A ring centres the fixed half of an injection mould in the press and keeps the sprue bush in its seat. Datum: floor of the ring's recess in the top plate, heights towards the press.

- Recess 100 mm across, 5 deep, with M6 threads 42.5 mm either side of the axis.
- Platen bore 100 H7; the ring may enter it by up to 15 mm.
- Below the recess a 71 mm hole leads to a 70 mm bore in the cavity plate, from -20 to -26.5.
- The sprue bush's collar, 38 mm across, has its top at -26. Melt can push it up with 7 kN.
- The nozzle comes down to -29. It is 55 mm across, and at most 28 mm over its last 8 mm.
- Handled with a hoist; up to 90 °C.
- 20 a year.

One turned piece can do both jobs if the ring grows a long spigot. The flange is 99.94 mm across, a running fit in the platen bore, and 15 mm high, so it stands 10 mm proud of the plate.

The spigot is 69.9 mm across and reaches down 26 mm, to the bush. Its last 6 mm sit in the cavity plate's bore, which lines that plate up with the press. A short taper leads it in.

Inside, a 60 mm bore clears the nozzle. A 4 mm floor with a 32 mm hole lets the tip through and overlaps the collar by 3 mm all round. Taken as a cantilever from the 60 mm bore, 12.5 mm long, the floor sees 7,000 x 12.5 / (π x 60 x 4² / 6) = 174 MPa; C45 bar over 100 mm thick yields at about 275 MPa. Two M6 screws hold the ring, with their heads sunk below its face.

The part in CadQuery (millimetres):

```python
"""Locating ring."""

import cadquery as cq

METRIC = {5: (0.8, 4.2, 5.5, 10), 6: (1, 5, 6.6, 11), 8: (1.25, 6.8, 9, 14), 12: (1.75, 10.2, 13.5, 20), 16: (2, 14, 17.5, 26)}
SINK = {5: 5.5, 6: 7, 8: 9, 12: 13}  # counterbore depths
RING_D = 99.94
RING_H = 15
RING_BORE = 70
RING_FLOOR = 4
RING_SCREW_X = 42.5
SPIGOT_D, SPIGOT_L, SPIGOT_PLAY = 70, 26, 0.1  # under the ring: it centres in the cavity plate and traps the sprue bush
SPIGOT_BORE, NOZZLE_HOLE = 60, 32
LEAD_IN = 1.5
RING_SCREWS = [(-RING_SCREW_X, 0), (RING_SCREW_X, 0)]
CENTRE = [(0, 0)]


def turned(profile, bore):
    """A piece revolved about z from its outline of (diameter, z)."""
    outline = [(bore / 2, profile[0][1]), *[(d / 2, z) for d, z in profile], (bore / 2, profile[-1][1])]
    return cq.Workplane("XZ").polyline(outline).close().revolve(360, (0, 0, 0), (0, 1, 0))


RING_PROFILE = [(SPIGOT_D - 2, -SPIGOT_L), (SPIGOT_D - SPIGOT_PLAY, LEAD_IN - SPIGOT_L), (SPIGOT_D - SPIGOT_PLAY, 0), (RING_D - 1, 0),
                (RING_D, 0.5), (RING_D, RING_H - 0.5), (RING_D - 1, RING_H)]

height = RING_H + SPIGOT_L
ring = (
    turned(RING_PROFILE, NOZZLE_HOLE)
    .faces(">Z").workplane(origin=(0, 0, 0))
    .pushPoints(CENTRE).hole(RING_BORE, RING_H - RING_FLOOR)
    .pushPoints(CENTRE).hole(SPIGOT_BORE, height - RING_FLOOR)
    .pushPoints(RING_SCREWS).cboreHole(METRIC[6][2], METRIC[6][3], SINK[6], RING_H)
)

result = ring
```
